Four coil springs press a mobile robot's drive wheels to the floor. Each needs a part inside it that keeps it straight and limits how far the wheel's arm can drop.

Heights count downwards from the underside of the upper spring seat, a 5 mm plate with a 6.6 mm hole. The spring is 88 mm long when free, of 2.8 mm wire and 20 mm outside. The arm is 25 mm thick. At full droop its top lies at 76 mm and its underside at 101; it rises until its top is at 61. The arm has a slot there, 13 mm long and 9 mm wide, because it swings by 5 degrees.

At droop the part holds about 150 N. The droop must be adjustable. Nothing may hang lower than 125 mm. 400 robots are built a year, with four of these parts in each. That makes 1,600 a year.

A spring 88 mm long with a mean diameter of 17.2 is slender enough to bow, so it needs a core. I turn a stepped rod from free-cutting steel and zinc-plate it.

The upper part is 12 mm thick, which leaves 1.2 mm all round inside the coils. It ends at 56 mm, 5 mm above the arm's highest position. From there an 8 mm shank passes through the 9 mm slot, where it has room to tilt as the arm swings. It ends at 113 mm, far enough below the arm for an M8 locknut, which sets the droop. At 150 N the shank is hardly stressed.

The top is tapped M6, 11 mm deep, for a screw through the seat. A round rod would turn with that screw, so a 3 mm cross hole takes a pin to hold it.

CAD program (build123d, mm):

```python
"""Spring guide."""

from math import radians, sin, tan
from build123d import *

LENGTH = 791.6
GUIDE_BOLT_D = 12
GUIDE_BOLT_L = 113
GUIDE_BOLT_SHOULDER = 56
TOMMY_D, TOMMY_Z = 3, -40  # a pin through it holds the guide while its screw is tightened
PITCH = {3: 0.5, 4: 0.7, 5: 0.8, 6: 1, 8: 1.25}
TAP_DEPTH = {"standoff": 18, "arm": 16, "spring guide": 11, "bump post": 14, "stud foot": 11, "stud head": 13, "shaft": 18, "post": 16}


def outline(corners):
    """A face through corners (x, y) or (x, y, radius)."""
    runs = []
    for before, here, after in zip([corners[-1], *corners[:-1]], corners, [*corners[1:], corners[0]]):
        p, r = Vector(here[:2]), here[2] if len(here) > 2 else 0
        a, b = (Vector(before[:2]) - p).normalized(), (Vector(after[:2]) - p).normalized()
        half = radians(a.get_angle(b)) / 2
        runs.append([p + a * (r / tan(half)), p + (a + b).normalized() * (r / sin(half) - r), p + b * (r / tan(half))] if r else [p])
    edges = []
    for run, following in zip(runs, [*runs[1:], runs[0]]):
        if len(run) == 3:
            edges.append(Edge.make_three_point_arc(*run))
        if (following[0] - run[-1]).length > 1e-6:
            edges.append(Edge.make_line(run[-1], following[0]))
    face = Face(Wire(edges))
    return face if face.normal_at().Z > 0 else -face


def at_x(x):
    """Sketch in (y, z); extrudes toward +x."""
    return Plane.YZ.offset(x)


def holes(plane, points, d, depth=LENGTH):
    """Round holes in the part being built, that deep on both sides of the plane."""
    extrude([plane * Pos(*p) * Face(Wire.make_circle(d / 2)) for p in points], depth, both=True, mode=Mode.SUBTRACT)


def tapped(plane, points, size, depth):
    """Blind tapped holes; the core hole goes three pitches deeper."""
    holes(plane, points, size, depth)
    holes(plane, points, round(size - PITCH[size] + 0.01, 1), depth + 3 * PITCH[size])


def turned(profile):
    """A face of (radius, z) corners, to be revolved about z."""
    return Plane.XZ * outline(profile)


r = GUIDE_BOLT_D / 2
with BuildPart() as guide:
    revolve(turned([(0, -GUIDE_BOLT_L), (3.2, -GUIDE_BOLT_L), (4, 0.8 - GUIDE_BOLT_L), (4, -GUIDE_BOLT_SHOULDER), (r, -GUIDE_BOLT_SHOULDER), (r, 0), (0, 0)]), Axis.Z)
    tapped(Plane.XY, [(0, 0)], 6, TAP_DEPTH["spring guide"])
    holes(at_x(0), [(0, TOMMY_Z)], TOMMY_D)

result = guide.part
```
